This pin passes a lifting rod's push to a rocker in a pallet truck's fork.

- The rocker has two plates, each 12 mm thick, 99 mm apart inside and 123 over their outer faces, with 20 mm holes.
- Between them sit the rod's two eyes, each 20 mm thick, their inner faces 54 mm apart, in 20 mm bushes.
- The rod pushes with 27 kN at most, shared by both eyes, at every lift for half a million lifts.
- The rocker is welded, so its 123 mm can come out about 1 mm over or under.
- The fork's side walls leave 150 mm in all; at one end a cable trough takes 8 mm of that.
- The rocker is 148 mm over its own bushes, so it can slide 1 mm either way between those walls.
- It must come out again with hand tools once the rocker is off the fork.
- 600 a year.

Bending decides this one. Each eye pushes with 13.5 kN at 37 mm from the middle, and the plate that answers it is centred at 55.5 mm. The moment is 13,500 x 18.5 = 250 N m, and on a 19.96 mm pin that gives 320 MPa. Mild steel would yield, so I turn it from 42CrMo4 and grind it.

The 0.04 mm under nominal lets it slide through two plates and two bushes by hand. One end has a head, 25 mm across and 3 mm thick. The other has a groove, 19 mm at its floor and 1.3 mm wide, for a standard circlip.

The groove starts 124.4 mm from the head, 1.4 more than the plates measure. A shim under the head takes up what the welding really gives. Overall the pin is 130.5 mm long, with only 1.8 mm of it beyond the groove. That leaves about 9 mm to the fork's wall at one end, and 2.2 mm to the cable trough at the other. The rocker can slide 1 mm that way, and one welded 1 mm over takes 0.5 mm more, or the whole 1 mm if it all lies on that side, so about 0.2 mm stays free at worst. With 2.8 mm beyond the groove, the pin's end would rub on the trough by 0.3 mm or more. A 0.3 mm chamfer leads it in: a larger one would eat into the 1.5 mm of full diameter that the circlip needs behind it.

The model, in OpenSCAD:

```openscad
// Rod pin.
// Passes through both arms of a rocker, and takes the rod's eyes.

$fn = 96;

PIN_D = 20;
PIN_PLAY = 0.04;
PIN_HEAD = 3;
PIN_TAIL = 4.5;  // ends 1.8 beyond the groove, clear of the cable trough
PIN_CHAMFER = 0.3;  // leaves 1.5 of full diameter behind the circlip, DIN 471
PIN_RIM = 2.5;
PIN_FLOAT = 1.4;
GROOVE = [19, 1.3];  // diameter and width, DIN 471
LUG_T = 12;
ARM_Y = 49.5;
TRUNNION_GRIP = 2 * (ARM_Y + LUG_T);

// Headed, with the groove of a DIN 471 circlip; the origin is under the head.
module pin(grip, d = PIN_D) {
    r = (d - PIN_PLAY) / 2;
    head = d / 2 + PIN_RIM;
    groove = -grip - PIN_FLOAT;
    end = -grip - PIN_TAIL;
    floor_r = GROOVE[0] / 2;
    width = GROOVE[1];

    rotate_extrude()
        polygon([
            [0, PIN_HEAD],
            [head - 0.5, PIN_HEAD],
            [head, PIN_HEAD - 0.5],
            [head, 0],
            [r, 0],
            [r, groove],
            [floor_r, groove],
            [floor_r, groove - width],
            [r, groove - width],
            [r, end + PIN_CHAMFER],
            [r - PIN_CHAMFER, end],
            [0, end]
        ]);
}

pin(TRUNNION_GRIP);
```
